- **Job:** the outer ring of a small motor's spinning bell. It closes the magnetic path behind fourteen magnets and holds them against spin.
- **Datum:** the flat shoulder of the bell's cap; depths run down from it.
- **Cap:** the shoulder is 28 mm across. An aluminium spigot, 25.56 mm in diameter, 4 mm long and 0.88 mm thick, takes the ring as a press fit. Its last 2.5 mm are teeth that reach between the magnets.
- **Magnets:** 7 mm high, from 1.5 to 8.5 mm deep, 0.35 g each, each spanning 21°. Their backs lie on a 25.44 mm circle and are glued to the ring. Mean field at their 22.4 mm inner circle is about 1 T.
- **Below:** the fixed motor foot begins 11.1 mm deep and mustn't be touched.
- **Speed:** up to 40,000 rpm, so it must run true.
- **Use:** outdoors, dry. 8,000 a year.

The ring must conduct flux, so it has to be a soft magnetic steel. Low-carbon S235 does that, and it turns well from tube.

Flux sets the wall. Half of each magnet's field, about 2.05 mm of arc at 1 T, goes each way round the ring. Through a 1.25 mm wall that makes 1.6 T, below the point where mild steel saturates. A 1 mm wall would carry about 2 T and leak.

The bore is 25.5 mm: 0.06 mm tight on the spigot, with 0.03 mm a side for glue behind the magnets. With the wall, the outside comes to 28 mm, flush with the cap. The length of 9.4 mm covers the magnets with 0.9 mm to spare below and stays 1.7 mm clear of the foot.

At 40,000 rpm the ring's own spin gives about 25 MPa and the magnets add 14 MPa. The press fit on the thin spigot adds roughly 95 MPa at that end, and the sum stays under 235 MPa. The upper edge of the bore is broken by 0.2 mm, which helps the ring start on the spigot. Paint on the outside and the lower end keeps off rust. The bore and the upper end are masked and stay bare: a coat of 0.03 mm would fill the glue gap and spoil the press fit.

The part in CadQuery (millimetres):

```python
"""Flux ring. z runs up from the underside of the motor's foot; the cap's shoulder, from which the brief's depths run down, is at z = 14.6."""

import cadquery as cq

BELL_D, BELL_Z, SEAM_Z, RING_EDGE = 28, 5.2, 14.6, 0.2
RING_WALL = 1.25  # carries the magnets' flux below the steel's knee
RING_BORE = BELL_D - 2 * RING_WALL


def turned(profile):
    """A solid about z from its half section (radius, z)."""
    return cq.Workplane("XZ").polyline(profile).close().revolve(360, (0, 0, 0), (0, 1, 0))


bore, out, edge = RING_BORE / 2, BELL_D / 2, RING_EDGE
ring = turned([(bore, BELL_Z), (out - edge, BELL_Z), (out, BELL_Z + edge), (out, SEAM_Z - edge), (out - edge, SEAM_Z), (bore + edge, SEAM_Z), (bore, SEAM_Z - edge)])

result = ring
```
